This gear passes the drive from a motor pinion to a track wheel on a pool robot. Two per machine, 40,000 a year.

All levels are from the chassis flank, outward. It turns on a fixed 6 mm stainless pin between two plastic faces, at −1.0 and 11.4. The pinion has 17 teeth, module 1.5, 20 degrees, from −0.7 to 7.3, with its axis 35.25 away. The wheel's ring has 85 teeth, from 0 to 8, 86.25 away; the two directions are 140 degrees apart. From level 8 outward the wheel's disc, 70.4 in radius about its own axis, is in the way; the wheel can float 0.2 inward.

It runs at 61 rpm in gritty pool water without grease. Peak tooth force is 110 N at the pinion and, after losses, 94 N at the ring; at rated torque it is 43 and 36 N. Leave about 0.25 mm of backlash per mesh.

The centre distances fix 30 teeth. Acetal runs wet on a steel pin without grease, and moulding delivers the teeth finished.

The face is 8 mm, from −0.7 to 7.3, and so stays 0.7 clear of the wheel's disc, or 0.3 when its end play is taken up outward, and 0.1 when the wheel has floated inward as well. At the peak the tooth root sees about 110 / (8 × 1.5 × 0.36) = 25 MPa, and 10 MPa at rated torque. That holds for rounded roots; sharp ones can double the stress in the corner, on teeth that are bent both ways in every turn. So the roots have a radius of 0.4 mm. It ends 21.0 mm from the axis, and the mating teeth touch the flanks only beyond 21.4 mm. The teeth are thinned by 0.125 mm, half of each mesh's backlash.

Both meshes push the gear the same way, with up to 220 N on the pin. The hub therefore runs on to level 11, outside the wheel's radius. The bore bears on 10.7 mm between its chamfers, at 220 / (6 × 10.7) = 3.4 MPa on average. 0.7 mm of end play remains.

A solid gear would sink and go out of round, so it has a 3 mm web, a thin rim and six 2 mm ribs. The bore is cored straight, 6.25 mm in diameter, by a polished pin, and a sleeve pushes the gear off it. With draft from both ends the bore would be narrowest at level 5.5, while the teeth push at about 3.5; the gear would lean by about 0.65 degrees and bear only on the inner 5.7 mm, at 6.4 MPa. The teeth would then stand 0.09 mm askew over their face, and the lean could use up the last 0.1 mm to the wheel's disc. In the straight bore the push falls just within the middle third of the bearing length, so all of it bears, with about twice the average pressure at its inner end.

The part in CadQuery (millimetres):

```python
"""Idler gear."""

from math import acos, cos, degrees, hypot, pi, radians, sin, sqrt, tan
import cadquery as cq

DRAFT = 0.6


def polar(radius, angle):
    return radius * cos(radians(angle)), radius * sin(radians(angle))


MODULE, BACKLASH, GEAR_W, ROOT_R = 1.5, 0.25, 8, 0.4
IDLER_TEETH = 30
GEAR_AT = -0.7
PIN_D = 6


def slope(angle):
    return tan(radians(angle))


def turned(profile):
    """A solid of revolution from (radius, level) points."""
    return cq.Workplane("XZ").polyline(profile).close().revolve(360, (0, 0, 0), (0, 1, 0))


def peg(d, z0, z1, draft=DRAFT):
    """A round boss or hole of diameter d on level z0, narrowing by the draft to level z1."""
    return turned([(0, z0), (d / 2, z0), (d / 2 - abs(z1 - z0) * slope(draft), z1), (0, z1)])


def spur(teeth, z0, width, tip=1, root=1.25, thinner=BACKLASH / 2):
    """Involute teeth at 20 degrees with rounded roots, one of them on +x."""
    pitch = MODULE * teeth / 2
    base, top, foot = pitch * cos(radians(20)), pitch + tip * MODULE, pitch - root * MODULE

    def involute(r):
        return sqrt((r / base) ** 2 - 1) - acos(base / r)

    def half(r):
        return degrees((pi * MODULE / 2 - thinner) / (2 * pitch) + involute(pitch) - involute(max(r, base)))

    step, middle = 360 / teeth, (base + top) / 2
    outline = cq.Workplane("XY", origin=(0, 0, z0)).moveTo(*polar(foot, -half(foot)))
    for k in range(teeth):
        at = k * step
        if k:
            outline = outline.lineTo(*polar(foot, at - half(foot)))
        outline = (
            outline.lineTo(*polar(base, at - half(base)))
            .threePointArc(polar(middle, at - half(middle)), polar(top, at - half(top)))
            .lineTo(*polar(top, at + half(top)))
            .threePointArc(polar(middle, at + half(middle)), polar(base, at + half(base)))
            .lineTo(*polar(foot, at + half(foot)))
        )
    return (
        outline.close()
        .extrude(width)
        .edges("|Z")
        .filter(lambda e: hypot(e.Center().x, e.Center().y) < foot + 0.1)
        .fillet(ROOT_R)
    )


GEAR_END = GEAR_AT + GEAR_W
IDLER_END = 11

rim = MODULE * IDLER_TEETH / 2 - 4.6
web = GEAR_AT + 3

rib_in, rib_out = 5, rim + 0.5
ribs = (
    cq.Workplane("XY", origin=(0, 0, web))
    .polarArray((rib_in + rib_out) / 2, 0, 360, 6)
    .rect(rib_out - rib_in, 2)
    .extrude(GEAR_END - 1 - web, taper=DRAFT)
)

# no draft: on a waist the gear would lean
bore_r, lead = (PIN_D + 0.25) / 2, 0.5
bore = turned([
    (0, GEAR_AT),
    (bore_r + lead, GEAR_AT),
    (bore_r, GEAR_AT + lead),
    (bore_r, IDLER_END - lead),
    (bore_r + lead, IDLER_END),
    (0, IDLER_END),
])

result = (
    spur(IDLER_TEETH, GEAR_AT, GEAR_W)
    .cut(peg(2 * rim, GEAR_END, web))
    .union(peg(12.2, web, IDLER_END))
    .union(ribs)
    .cut(bore)
)
```
